This is the moving half of a drone arm's folding joint. Positions are from the joint face, along the arm's axis.

- The fixed half ends in a flat ring, 36 to 48 mm in diameter. A slot 26 mm wide runs back from it on one side.
- A 6 mm hinge pin crosses that slot 28 mm inboard and 38 mm off the axis, between bronze faces 22 mm apart.
- The arm opens against the ring and must stop at 125° against the slot's flat floor, 9.5 mm inboard of the pin.
- A collar with a 47.9 mm bore slides over the part and pushes its outer end, 52 mm out, toward the joint. It screws onto the fixed half and reaches 14.5 mm inboard, so it must pass around whatever runs through the slot there.
- A 40 mm carbon tube is fixed in for life. Its 4 mm cross hole, 29 mm out, lies 20° to either side of the point opposite the pin, depending on the arm.
- Rotor thrust: 240 N, 357 mm out.
- Leads pass through the middle.
- 1,200 a year, outdoors.

Thrust bends the joint with 240 N x 0.357 m = 86 N m. That has to pass through the flat face, so the pin only guides.

The section is a tube with one rib, so I start from a 6061-T6 extrusion. The round part is turned to 47.7 mm, 0.2 under the collar's bore. Inboard of the face everything is milled away but the rib, 22 mm wide, which reaches through the slot to the pin. For its first 16 mm the rib is cut down to the same 47.7 mm, which lets the collar past and leaves a strip 6.85 mm thick. Its end carries a flat heel, set to meet the slot's floor at 125°, so the fold needs no separate stop.

The carbon tube is bonded into a 40.2 mm socket 50 mm deep, which leaves a 0.1 mm glue gap and a 3.75 mm wall. That wall sees about 16 MPa. Two dowel holes, 20° to either side, let one part serve every arm. The 34 mm bore passes the leads.

The model, in FreeCAD:

```python
"""Hinge sleeve. The moving half: its tail reaches the pin through the fixed half's slot. The arm tube is bonded in, clocked by a dowel in the hole for its lean.

z runs outward along the arm, with the joint face at z = 16; x points toward the pin.
"""

import math
import FreeCAD as App
import Part
from FreeCAD import Vector

ORIGIN = Vector(0, 0, 0)
X = Vector(1, 0, 0)
Y = Vector(0, 1, 0)
Z = Vector(0, 0, 1)
SIDES = (1, -1)

HINGE_LEAN, FOLD = 20, 125
TUBE_SEAT = 18
SPLIT, PIN_X, PIN_Z, PIN_D, LUG_R, LUG_HALF = 16, 38, -12, 6, 9, 11
FORK_FLOOR = 9.5
FORK_FRONT = -1.5
COLLAR_THREAD = 52
WAY_R = 17
SLEEVE_R, SLEEVE_L, SLEEVE_BACK, DOWEL_Z, DOWEL = 23.85, 68, PIN_Z - LUG_R - 1, 45, (4, 6)
SLEEVE_OUTSIDE = [(SLEEVE_R - 0.5, SLEEVE_L), (SLEEVE_R, SLEEVE_L - 0.5), (SLEEVE_R, FORK_FRONT + 1.5), (SLEEVE_R + 1.5, FORK_FRONT), (50, FORK_FRONT)]
SLEEVE_SOCKET = [(20.6, SLEEVE_L), (20.1, SLEEVE_L - 0.5), (20.1, TUBE_SEAT), (WAY_R, TUBE_SEAT)]


def outline(points):
    """A closed outline through (x, y) or (x, y, corner radius)."""
    corners = []
    for before, here, after in zip(points[-1:] + points, points, points[1:] + points[:1]):
        p, radius = Vector(here[0], here[1], 0), here[2] if len(here) > 2 else 0
        if not radius:
            corners.append([p])
            continue
        a = Vector(before[0], before[1], 0) - p
        b = Vector(after[0], after[1], 0) - p
        a.normalize()
        b.normalize()
        half = a.getAngle(b) / 2
        reach, rise = radius / math.tan(half), radius / math.sin(half) - radius
        middle = a + b
        middle.normalize()
        corners.append([p + a * reach, p + middle * rise, p + b * reach])
    edges = []
    for corner, following in zip(corners, corners[1:] + corners[:1]):
        if len(corner) == 3:
            edges.append(Part.Arc(*corner).toShape())
        edges.append(Part.LineSegment(corner[-1], following[0]).toShape())
    return Part.Face(Part.Wire(edges))


def turned(profile):
    """Revolves (radius, height) points about z, with the seam on the side away from the pin."""
    points = [Vector(-r, 0, z) for r, z in profile]
    return Part.Face(Part.makePolygon(points + points[:1])).revolve(ORIGIN, Z, 360)


def lug_outline():
    """The sleeve's lug seen along the pin; its flat heel meets the floor of the fixed half's slot when the arm is folded."""
    heel = math.radians(180 - FOLD)
    on_heel = lambda x: (PIN_X + x, PIN_Z + (FORK_FLOOR - x * math.sin(heel)) / math.cos(heel))
    return [(10, -5), (22, PIN_Z - LUG_R, 10), (PIN_X + LUG_R, PIN_Z - LUG_R, LUG_R), (*on_heel(LUG_R), 6.5), on_heel(0)]


SLEEVE_TAIL = [(0, -LUG_HALF), (PIN_X + LUG_R + 1, -LUG_HALF, 1.5), (PIN_X + LUG_R + 1, LUG_HALF, 1.5), (0, LUG_HALF)]

tail = outline(SLEEVE_TAIL).extrude(Z * (SPLIT - SLEEVE_BACK))
tail.translate(Z * SLEEVE_BACK)
collar = Part.makeCylinder(COLLAR_THREAD / 2, SLEEVE_L - SPLIT, Vector(0, 0, SPLIT))
part = tail.fuse(collar).removeSplitter()
part = part.common(turned(SLEEVE_OUTSIDE + [(SLEEVE_OUTSIDE[-1][0], SLEEVE_BACK), (WAY_R, SLEEVE_BACK)] + SLEEVE_SOCKET[::-1]))

lug = lug_outline()
around_lug = outline(lug + [(60, lug[-1][1]), (60, -30), (lug[0][0], -30)])
around_lug.rotate(ORIGIN, X, 90)
around_lug.translate(Y * -(LUG_HALF + 1))
part = part.cut(around_lug.extrude(Y * (2 * LUG_HALF + 2)))

# the bores start 1 mm outside the surface
part = part.cut(Part.makeCylinder(PIN_D / 2, 2 * LUG_HALF + 2, Vector(PIN_X, -LUG_HALF - 1, PIN_Z), Y))
for s in SIDES:
    turn = math.radians(180 + s * HINGE_LEAN)
    outward = Vector(math.cos(turn), math.sin(turn), 0)
    part = part.cut(Part.makeCylinder(DOWEL[0] / 2, DOWEL[1] + 1, outward * (SLEEVE_R + 1) + Z * DOWEL_Z, outward * -1))

result = part
Part.show(result)
```
